A robot's forearm tube must be joined to the wrist joint so that a dealer can part them on site. From the joint's flat face: it has a 54 mm bore 5 mm deep, and eight M3 hexagon screws with washers stand in it on a 63 mm circle, reachable only from outside, through the seam. A radial M3 screw enters the bore 2.5 mm below the face; seen from the tube, it lies 17.5° clockwise from one of the eight. The seam is closed by a ring with a 70 mm bore, up to 10.5 mm from the face. The tube starts 16 mm from the face; it is 75 mm outside and 71 mm inside over its first 23 mm, with a 4 mm pin hole 11 mm from its end, 175° anticlockwise from the radial screw in the same view. Wires 4.1 mm thick pass through. The joint peaks at 28 N m. 100 a year.

Since the screws already stand in the joint's face, this end has a bayonet. Eight notches 7 mm wide pass their heads, a twist of 14° brings the shanks into 3.4 mm tracks, and the heads then clamp a 2.5 mm rim. Behind the rim a groove 4.5 mm high leaves room for heads and spanner. At 1.6 kN a screw the face holds 8 x 1600 x 0.15 x 0.0315 = 60 N m, twice the peak. The radial screw finds an M3 thread in the 53.9 mm spigot and stops it from turning back.

On the other side a sleeve of 70.94 mm goes 22 mm into the tube and is glued. At 28 N m the glue sees 0.16 MPa. A 4 mm cross hole takes the pin that sets the angle while the glue is wet.

The piece is turned from 6061-T6 and the tracks are milled. Its narrowest bore, 38 mm, passes the wires easily.

The model, in FreeCAD:

```python
"""Small tube end."""

import FreeCAD as App
import Part
from FreeCAD import Vector
from math import cos, radians, sin

CLEAR = {2: 2.2, 2.5: 2.9, 3: 3.4, 4: 4.5, 5: 5.5, 6: 6.6, 8: 9, 12: 13}
SNUG = 0.02
BOND = 0.06
LEAD_IN = 0.4
SPIGOT_H = 4.8
SPIGOT_PLAY = 0.1
ALIGN_SCREW = 3
ALIGN_DROP = 2.5
ALIGN_THREAD = 8.5

seam, branch_d = 10.5, 75
screw, screws, screw_circle = 3, 8, 63
twist, notch, spigot, rim_d, rim_t, neck_d = 14, 7, 54, 70, 2.5, 55
align_angle, pin_angle = 95, 270
tube_d, tube_seat, end_len = 75, 71, 16
gear_z = seam - 0.5
TUBE_LAP, TUBE_PIN, TUBE_PIN_L = 22, 4, 8

ORIGIN, Z = Vector(0, 0, 0), Vector(0, 0, 1)


def polar(r, angle):
    return Vector(r * cos(radians(angle)), r * sin(radians(angle)), 0)


def turned(outline, lead_ins=()):
    """Revolves (diameter, z) corners about z; the corners listed by index get a lead-in."""
    corners = [Vector(d / 2, 0, z) for d, z in outline]
    points = []
    for k, corner in enumerate(corners):
        if k in lead_ins:
            for neighbour in (corners[k - 1], corners[(k + 1) % len(corners)]):
                points.append(corner + (neighbour - corner).normalize() * LEAD_IN)
        else:
            points.append(corner)
    section = Part.Face(Part.makePolygon(points + [points[0]]))
    return section.revolve(ORIGIN, Z, 360)


def sunk(d, depth, outside_d, z, angle):
    """A radial hole that goes inward from the diameter outside_d."""
    hole = Part.makeCylinder(d / 2, depth, Vector(outside_d / 2 - depth, 0, z), Vector(1, 0, 0))
    return hole.rotated(ORIGIN, Z, angle)


def bayonet_tracks():
    """Notches that pass the screws' heads, and the tracks that their shanks are twisted into."""
    r, half = screw_circle / 2, CLEAR[screw] / 2
    inner, outer = r - half, r + half
    track = Part.Wire([
        Part.Arc(polar(inner, 0), Vector(r, -half, 0), polar(outer, 0)).toShape(),
        Part.Arc(polar(outer, 0), polar(outer, twist / 2), polar(outer, twist)).toShape(),
        Part.LineSegment(polar(outer, twist), polar(inner, twist)).toShape(),
        Part.Arc(polar(inner, twist), polar(inner, twist / 2), polar(inner, 0)).toShape(),
    ])
    side, out = polar(notch / 2, twist + 90), polar(8, twist)
    left, right = polar(r, twist) + side, polar(r, twist) - side
    head = Part.Wire([
        Part.Arc(left, polar(r - notch / 2, twist), right).toShape(),
        Part.LineSegment(right, right + out).toShape(),
        Part.LineSegment(right + out, left + out).toShape(),
        Part.LineSegment(left + out, left).toShape(),
    ])
    tracks = []
    for k in range(screws):
        angle = 360 * (k + 0.5) / screws
        for wire in (track, head):
            tracks.append(Part.Face(wire).extrude(Vector(0, 0, rim_t)).rotated(ORIGIN, Z, angle))
    return tracks


def spool():
    """Outside of a coupling: spigot, rim, the groove for the screws' heads, and the collar under the seam ring."""
    groove_top = gear_z - 3
    return [(spigot - SPIGOT_PLAY, -SPIGOT_H), (spigot - SPIGOT_PLAY, 0), (rim_d, 0), (rim_d, rim_t), (neck_d, rim_t), (neck_d, groove_top), (rim_d, groove_top)]


seat, top, bore = tube_seat - BOND, end_len + TUBE_LAP, spigot - 16
inside = [(tube_seat - 5, top), (tube_seat - 5, seam), (bore, seam), (bore, -SPIGOT_H)]
end = turned([(seat, top), *inside, *spool(), (rim_d, seam), (branch_d, seam), (tube_d, end_len), (seat, end_len)], lead_ins=(0, 5))
# The start of the revolve lies in a notch, so the rim stays whole between notches
end = end.rotated(ORIGIN, Z, 180 / screws + twist)
end = end.cut(bayonet_tracks())
# Alignment screw, under the coupling face
end = end.cut(sunk(ALIGN_SCREW, ALIGN_THREAD, spigot, -ALIGN_DROP, align_angle))
# Pin that clocks the glued seat
end = end.cut(sunk(TUBE_PIN - SNUG, TUBE_PIN_L, tube_d, end_len + TUBE_LAP / 2, pin_angle))

result = end
Part.show(result)
```
